A hydraulic damper swings 12° on a cross pin in the cast aluminium frame of a prosthetic knee. One part at each end must carry the pin in the frame and keep the damper in the middle.

Distances are from the knee's middle plane.
- Frame: a 13 mm bore from 13 to 27.5 mm, with a flat seat 17.5 mm across at its outer end.
- Pin: 9.98 mm in diameter, ending at 26.17 mm, tapped M5 for a countersunk screw with an 11.2 mm head.
- Damper: its side face lies at 12.0 mm and may float about 0.1 mm.
- The damper puts 13.3 kN on the pin, so 6.65 kN on each end.
- The frame's thin wall must not be squeezed by the screw.
- The outer end is visible and gets wet.
- 8,000 a year.

Turned 303 stainless suits a small round part that stays visible and wet. The sleeve is 12.98 mm outside and 10.02 mm inside, a wall of about 1.5 mm. It spreads 6.65 kN over 13 x 14.5 mm of the casting, or 35 MPa; the bare 10 mm pin would press with 46 MPa.

Its nose reaches 15.4 mm in from the seat, to 12.1 mm from the middle plane. That leaves 0.1 mm beside the damper and centres it without a separate washer.

A 17 mm flange, 2.5 mm high and bevelled, rests on the frame. Inside, a web starts 1.3 mm below the seat, only 0.03 mm beyond the pin's end. The M5 screw pulls the web onto the pin, so it clamps steel to steel and only nips the casting. A countersink in the flange takes the screw's head.

The part in build123d (millimetres):

```python
"""Pivot sleeve. It carries one end of the pivot pin in the frame, and its nose keeps the damper in the middle.
z = 0 is the frame's seat, 27.5 from the knee's middle plane, and z points outward."""

import math
from collections import namedtuple
from build123d import *

PIVOT_SEAT = 27.5
PIVOT_BORE = 13
PIVOT_D = 10
PIVOT_HEAD_D = 17
END_CAP_HALF = 11  # the damper's eye without its bushes, whose 1 mm flanges bring its side faces to 12
Chamfered = namedtuple("Chamfered", "r z size")
Arc = namedtuple("Arc", "r z radius")  # reached on an arc; a positive radius bulges to the right of the way
C = Chamfered


def resolved(profile):
    """A turned profile as (r, z, radius) points, with its chamfers drawn out."""
    out = []
    for k, p in enumerate(profile):
        if isinstance(p, Chamfered):
            for q in (profile[k - 1], profile[(k + 1) % len(profile)]):
                share = p.size / math.dist(p[:2], q[:2])
                out.append((p.r + (q[0] - p.r) * share, p.z + (q[1] - p.z) * share, 0))
        else:
            out.append((*p[:2], p.radius if isinstance(p, Arc) else 0))
    return out


def half_section(profile, plane=Plane.XZ):
    points = resolved(profile)
    with BuildSketch(plane) as section:
        with BuildLine():
            for a, b in zip(points, points[1:] + points[:1]):
                if b[2]:
                    RadiusArc(a[:2], b[:2], -b[2])
                else:
                    Line(a[:2], b[:2])
        make_face()
    return section.sketch


SLEEVE_H, SLEEVE_FLOOR, SLEEVE_L, SLEEVE_R = 2.5, 1.3, PIVOT_SEAT - END_CAP_HALF - 1.1, PIVOT_BORE / 2 - 0.01
PIVOT_SLEEVE = [(PIVOT_D / 2 + 0.01, -SLEEVE_L), C(SLEEVE_R, -SLEEVE_L, 0.4), (SLEEVE_R, 0), (PIVOT_HEAD_D / 2, 0), (PIVOT_HEAD_D / 2, 1), (6, SLEEVE_H), (5.7, SLEEVE_H), (2.75, SLEEVE_H - 2.95),
                (2.75, -SLEEVE_FLOOR), (PIVOT_D / 2 + 0.01, -SLEEVE_FLOOR)]

with BuildPart() as sleeve:
    revolve(half_section(PIVOT_SLEEVE), Axis.Z)

result = sleeve.part
```
